This part reaches from a charging dock into the nose of a robotic mower and carries two sprung contacts. Datum: the ground under the docked mower's drive axle, x toward the dock.

The dock's wall stands at x = 460, almost upright. It has a 5.4 mm hole for the leads at height 179, and four 4.5 mm holes 11 and 33 mm below that, at y = ±26. The mower's slot is 40 wide from x = 338 to 358, then opens by 0.8 mm a side for each mm up to x = 378. Its floor is at height 169. Ahead of it, at x = 395, the way in is an oval 95 x 25 centred at height 176. The oval belongs to the mower's hood, which floats on springs and gives 5 mm to either side and 5 mm upward.

The contact springs are strips 8 wide, held by 2.9 mm screws at (408, ±9) on seats at height 176.5, and they press down. The mower may arrive 25 mm off line, pushing with 100 N, which the flare turns into 125 N sideways at the tip. Dew and splashes reach it. 20,000 a year.

The side force rules: 125 N at the tip, 116 mm from the wall, bends the root with 14.5 N m. A flat channel open below suits that, 39.4 mm wide and 10 mm high with 2 mm walls. Its section modulus sideways is about 1,080 mm³, so the stress is 13 MPa, low for moulded PA6-GF30.

The width leaves 0.3 mm a side in the slot. The nose narrows to 15.4 mm over its last 12 mm, so the tip still enters the flare 28 mm off centre. The full width behind it needs the hood's give: 25 mm off line, the pin's upper edge lies 44.5 mm out at height 184, where the oval ends at 180.4. Once the nose has pushed the hood 5 mm aside, the oval reaches 182.9 there, and a lift of 1.1 mm lets the pin through.

The springs hang from seats inside the channel and dip almost 5 mm below its walls to reach the mower's contacts, sheltered from rain by its roof. Each lies between two ribs that keep it from turning on its single screw. A foot 64 mm wide and 4 mm thick hangs below the pin and takes the four bolts, and two gussets tie it to the pin's underside. The leads leave through the end wall, straight into the dock.

CAD program (CadQuery, mm):

```python
"""Charging pin."""

import math
import cadquery as cq

THIN = 2
SIDES = (1, -1)  # left, right
CLEAR = 4.5
SMALL_BOSS = 6
SMALL_PILOT = 2.3
SOCKET_HALF = 20
CONTACT_Y = 9
PLATE_Z = 6.5
FRAME = [(463, PLATE_Z, 0), (460, 191, 8), (418, 207, 80), (371, 224, 0)]  # the black wall that faces the mower
PIN_TIP, PIN_NOSE, PIN_Z, PIN_H = 344, 12, 174, 10
PIN_FOOT, PIN_SCREWS = (39, 32, 4), [(11, 26), (33, 26)]  # drop from the pin's middle, half width and thickness; drop and y of its screws
LEAF_W = 8
LEAF_ROOT = 408

WALL_RUN, WALL_RISE = FRAME[1][0] - FRAME[0][0], FRAME[1][1] - PLATE_Z
WALL_X = FRAME[0][0] + WALL_RUN * (PIN_Z + PIN_H / 2 - PLATE_Z) / WALL_RISE
WALL_PLACE = cq.Plane(
    origin=(WALL_X, 0, PIN_Z + PIN_H / 2),
    xDir=(-WALL_RUN, 0, -WALL_RISE),
    normal=(WALL_RISE, 0, -WALL_RUN),
)  # z runs into the frame
WALL_HOLES = [(0, 0, 5.4), *((drop, side * y, CLEAR) for drop, y in PIN_SCREWS for side in SIDES)]
LEAF_SEAT = PIN_Z + 2.5

half, top, (drop, wide, thick) = SOCKET_HALF - 0.3, PIN_Z + PIN_H, PIN_FOOT


def level(z):
    return cq.Workplane("XY", origin=(0, 0, z))


def plan_view(rear, inset=0):
    """The pin from above, up to x = rear, with its sides and nose drawn in by inset."""
    bend, diagonal = math.tan(math.radians(22.5)), math.sqrt(0.5)
    side_x, side_y = PIN_TIP + PIN_NOSE + inset * bend, half - inset
    nose_x, nose_y = PIN_TIP + inset, half - PIN_NOSE - inset * bend
    side_reach, nose_reach = (6 - inset) * bend, (4 - inset) * bend
    a = (side_x - side_reach * diagonal, side_y - side_reach * diagonal)
    b = (nose_x + nose_reach * diagonal, nose_y + nose_reach * diagonal)
    return (
        level(PIN_Z)
        .moveTo(rear, side_y)
        .lineTo(side_x + side_reach, side_y)
        .tangentArcPoint(a, relative=False)
        .lineTo(*b)
        .tangentArcPoint((nose_x, nose_y - nose_reach), relative=False)
        .lineTo(nose_x, nose_reach - nose_y)
        .tangentArcPoint((b[0], -b[1]), relative=False)
        .lineTo(a[0], -a[1])
        .tangentArcPoint((side_x + side_reach, -side_y), relative=False)
        .lineTo(rear, -side_y)
        .close()
    )


leaf_screws = [(LEAF_ROOT, side * CONTACT_Y) for side in SIDES]
grooves = [side * CONTACT_Y + hand * (LEAF_W / 2 + 1) for side in SIDES for hand in SIDES]  # each spring lies between two ribs

bosses = level(LEAF_SEAT).pushPoints(leaf_screws).circle(SMALL_BOSS / 2).extrude(top - LEAF_SEAT, taper=-0.5)
ribs = (
    level(top)
    .pushPoints([(LEAF_ROOT - 8.5, y) for y in grooves])
    .rect(27, 1.7)
    .extrude(-PIN_H, taper=0.5)
)
room = plan_view(WALL_X - 4, THIN).extrude(PIN_H - THIN, taper=1).cut(bosses).cut(ribs)

foot = (
    cq.Workplane(WALL_PLACE)
    .polyline([
        (drop, wide - 1),
        (PIN_H / 2 - 1, wide),
        (PIN_H / 2 - 1, -wide),
        (drop, 1 - wide),
    ])
    .close()
    .extrude(-thick)
    .faces("<Z")
    .edges("not |Y")
    .fillet(5)
)

gusset = (
    cq.Workplane("XZ")
    .polyline([(WALL_X - 13, PIN_Z), (WALL_X - 2, PIN_Z), (WALL_X - 2, PIN_Z - 32)])
    .close()
    .extrude(30, both=True)
)
gussets = (
    level(PIN_Z)
    .pushPoints([(WALL_X - 7.5, side * (half - 1)) for side in SIDES])
    .rect(15, THIN)
    .extrude(-32, taper=0.5)
    .intersect(gusset)
)

pin = (
    plan_view(WALL_X + 4)
    .extrude(PIN_H, taper=1)
    .union(foot)
    .union(gussets)
    .cut(room)
    .cut(cq.Workplane(WALL_PLACE).circle(30).extrude(10))
    .cut(level(LEAF_SEAT).pushPoints(leaf_screws).circle(SMALL_PILOT / 2).extrude(top - 1 - LEAF_SEAT))
)

# The way for the leads and four screw holes, in the pin's foot.
for x, y, d in WALL_HOLES:
    core = cq.Workplane(WALL_PLACE).center(x, y).circle((d + 0.2) / 2).extrude(-thick - 0.1, taper=1)
    pin = pin.cut(core)

result = pin
```
